Behind an underwater vehicle's electronics housing, one part must tie the rear cap to a cross bar and a deck, yet let the battery out past it. Seen from astern, with the housing's axis as datum and x to the right, the cap, of anodised aluminium, has a 93.7 mm boss, 3.5 mm high, on a flange with four M3 threads on a 102 mm circle at 10°, 100°, 190° and 280°. M4 threads lie flush with the flange at x = ±26.5, y = −90 in the bar, and at x = 0 and −26.5, y = 99 in the deck; foam starts at y = 104. A battery cap 58 mm across must pass straight aft, centred on x = 42, y = 63.5. The load is about 30 N from a jerk on the tether. It dives in sea water and is rinsed after each dive; 30 are made a year.

The battery's way out decides the shape. A closed ring would cross the 58 mm passage, so I cut away everything to the right of x = 7 and above y = 20. The nearest edge, that of the middle leg, is then 42 − 7 − 29 = 6 mm from the passing cap. The flange's screws at 10° and 100° stand on either side of the gap and hold both ends of the open ring.

The rest is a flat ring, 111 mm outside and 94 mm inside, which fits over the boss. Two 14 mm legs go down at ±26.5 mm, and two go up at 0 and −26.5 mm, clear of the passage. Fillets at the ring are 4 mm.

Every seat is in one plane, so the part is laser-cut from 3.04 mm stainless 316 and needs no bending or coating. But in sea water stainless steel corrodes the aluminium that it touches, so jointing compound goes between ring and cap and on the flange's screws. The upper legs stop 0.2 mm below the foam.

The model, in CadQuery:

```python
"""Stern bracket."""

from math import cos, hypot, radians, sin
import cadquery as cq


def ring_of(pitch_d, count, start=0):
    return [(pitch_d / 2 * cos(radians(start + 360 * k / count)), pitch_d / 2 * sin(radians(start + 360 * k / count))) for k in range(count)]


CLEAR = {2: 2.4, 2.5: 2.9, 3: 3.4, 4: 4.5, 5: 5.5}
PLATE = 10
DECK_Z = 240
DECK_TOP = DECK_Z + PLATE / 2
BAR_Z = 51
HULL_Z = 141
SHEET = 3.04
BRACKET_D = 111
BRACKET_BORE = 94
LEG_X = 26.5
LEG_W = 14
STERN_LEGS = (0, -LEG_X)
STERN_HOLES, STERN_OPENING, STERN_FILLET = ring_of(102, 4, 10), (LEG_W / 2, 20), 4
STERN_LEG_HOLES = [(i * LEG_X, BAR_Z - HULL_Z) for i in (1, -1)] + [(x, DECK_Z - HULL_Z) for x in STERN_LEGS]
holes = [(3, STERN_HOLES), (4, STERN_LEG_HOLES)]

low, high = BAR_Z - HULL_Z - LEG_W / 2, DECK_TOP - HULL_Z - 0.2
bracket = (
    cq.Workplane("XY")
    .circle(BRACKET_D / 2)
    .extrude(SHEET)
    .pushPoints([(i * LEG_X, low / 2) for i in (1, -1)])
    .rect(LEG_W, -low)
    .extrude(SHEET)
    .pushPoints([(x, high / 2) for x in STERN_LEGS])
    .rect(LEG_W, high)
    .extrude(SHEET)
)
bracket = bracket.edges("|Z").edges("<Y").fillet(LEG_W / 2 - 1)
bracket = bracket.edges("|Z").edges(">Y").fillet(3)
bracket = (
    bracket.edges("|Z")
    .filter(lambda e: abs(hypot(e.Center().x, e.Center().y) - BRACKET_D / 2) < 0.01 and abs(e.Center().x) < LEG_X + LEG_W)
    .fillet(STERN_FILLET)
)

bore = cq.Workplane("XY").circle(BRACKET_BORE / 2).extrude(SHEET)
opening = cq.Workplane("XY").box(BRACKET_D, BRACKET_D, SHEET, centered=False).translate((*STERN_OPENING, 0))
bracket = bracket.cut(bore).cut(opening)

for d, places in holes:
    bracket = bracket.cut(cq.Workplane("XY").pushPoints(places).circle(CLEAR[d] / 2).extrude(SHEET))

result = bracket
```
